- A tension spring helps to raise each landing leg of a drone. This piece ties its lower end to the leg.
- Leg: a tube 25 mm outside with a 1 mm wall. It has a 3.1 mm hole on its inboard side, at the height where the spring's pull must be held.
- Spring: 1.25 mm wire with an open hook that fits a 2.5 mm pin. The hook's centre lies 21 mm from the tube's axis, on the outboard side, level with the hole.
- Pull: 57 N with the leg down and 25 N with it raised, towards the top of the leg and within 2° of its axis.
- The collar must not creep along the tube, since that would change the spring's length.
- Outdoors, −10 to 40 °C. 80 a year.

Friction alone could creep under a steady 57 N, so the collar is both clamped and pinned. A blind rivet through the tube's hole fixes its height, and a clamp screw takes up the play.

One M2.5 screw does two jobs. It crosses an ear 21 mm from the tube's axis, where it closes the split ring and also serves as the hook's pin. The slot through ear and ring is 2.45 mm wide: 1.25 mm for the wire and 1.2 mm for closing. The hook stays in the middle, between two jaws of nearly 4 mm.

Once the rivet holds the pull, on the far side of the tube, the collar is tipped with 57 N × (21 + 12.5) mm = 1.9 N·m. Between its lead-ins the bore bears on 9 mm of the tube, hardest at the ends, so the forces in its upper and lower halves act about 6 mm apart: 1.9 N·m / 6 mm is about 320 N each. On 4.5 × 25 mm that is about 3 MPa, which is little for nylon. The ring's wall is 2.5 mm, and both ends of the bore have a lead-in for sliding it up the leg.

I print it in nylon powder, which needs no tooling for so few pieces.

The model, in OpenSCAD:

```openscad
// Spring collar. A rivet fixes its place on the leg, and so the spring's length.

$fn = 96;

M25_CLEAR = 2.9;
LEAD_IN = 0.5;
TUBE_D = 25;
RIVET_D = 3;
SLEEVE_D = 30;
COLLAR_H = 10;
COLLAR_EYE = 21;
EAR_W = 10;
SLIT = 1.2;
SPRING_WIRE = 1.25;

eps = 0.01;

module ear() {
    rotate([90, 0, 0])
        linear_extrude(EAR_W, center = true)
            hull()
                for (x = [COLLAR_EYE - 8, COLLAR_EYE])
                    translate([x, 0]) circle(4);
}

// Tube bore with a 45 degree lead-in at both ends
module bore() {
    r = TUBE_D / 2 + 0.02;
    mouth = TUBE_D / 2 + LEAD_IN;
    end = COLLAR_H / 2;
    neck = end - (mouth - r);

    rotate_extrude()
        polygon([
            [0, -end - eps],
            [mouth + eps, -end - eps],
            [r, -neck],
            [r, neck],
            [mouth + eps, end + eps],
            [0, end + eps]
        ]);
}

module collar() {
    difference() {
        union() {
            cylinder(h = COLLAR_H, d = SLEEVE_D, center = true);
            ear();
        }
        bore();

        // Slit between the ears
        translate([COLLAR_EYE, 0, 0])
            cube([20, SLIT + SPRING_WIRE, COLLAR_H + 2 * eps], center = true);

        // Clamp screw
        translate([COLLAR_EYE, 0, 0])
            rotate([90, 0, 0])
                cylinder(h = EAR_W + 2, d = M25_CLEAR, center = true);

        // Rivet
        translate([-SLEEVE_D / 2 - eps, 0, 0])
            rotate([0, 90, 0])
                cylinder(h = 5 + eps, r = RIVET_D / 2 + 0.15);
    }
}

collar();
```
